- Stops a slide's carriage softly at each end of its travel, on the line of the screw's thrust.
- Sits round a turning 12 mm ball screw, glued into a recess 23.4 mm wide and 1 mm deep. The recess's floor has a hole in its middle, 18 mm wide at one end of the travel and 17 mm at the other.
- Is struck by a flat face with a 16 mm hole in its middle.
- Screw heads nearby must not strike first. At one end they stand 1.65 mm above the recess's rim and start 12.7 mm from the axis. At the other they stand 2.2 mm high on the moving face and start 12.2 mm from the axis.
- Moving mass 10.5 kg at 0.1 m/s; a stalled motor then pushes with up to 1,700 N.
- Lithium grease, 10 to 40 °C.
- 3,000 a year, two in each slide.

The striking face has a 16 mm hole and the screw heads begin 12.2 mm out, so the ring must lie between. It is 17 mm inside and 23 mm outside, and clears the screw by 2.5 mm all round.

It is 5.5 mm long. With 1 mm in the recess, 4.5 mm stands proud, and the taller heads leave 2.3 mm of squeeze before they strike.

The moving mass brings only ½ × 10.5 × 0.1² = 0.05 J, and a typical NEMA 23 rotor at 1,500 rpm about 0.4 J. The stalled motor is harder: 1,700 N on 188 mm² is 9 MPa, and 10.6 MPa at the foot that stands over the 18 mm hole, where only 161 mm² is supported, so the rubber is a hard grade, 90 Shore A. Whether it stays within 2.3 mm is to be tested. Nitrile withstands the grease. A plain ring needs no mould; it is sawn from extruded tube.

The model, in CadQuery:

```python
"""Buffer."""

import cadquery as cq

BUFFER_D = 23
BUFFER_BORE = 17
BUFFER_L = 5.5
d = BUFFER_D
inside = BUFFER_BORE
length = BUFFER_L

result = cq.Workplane("XY").circle(d / 2).circle(inside / 2).extrude(length)
```
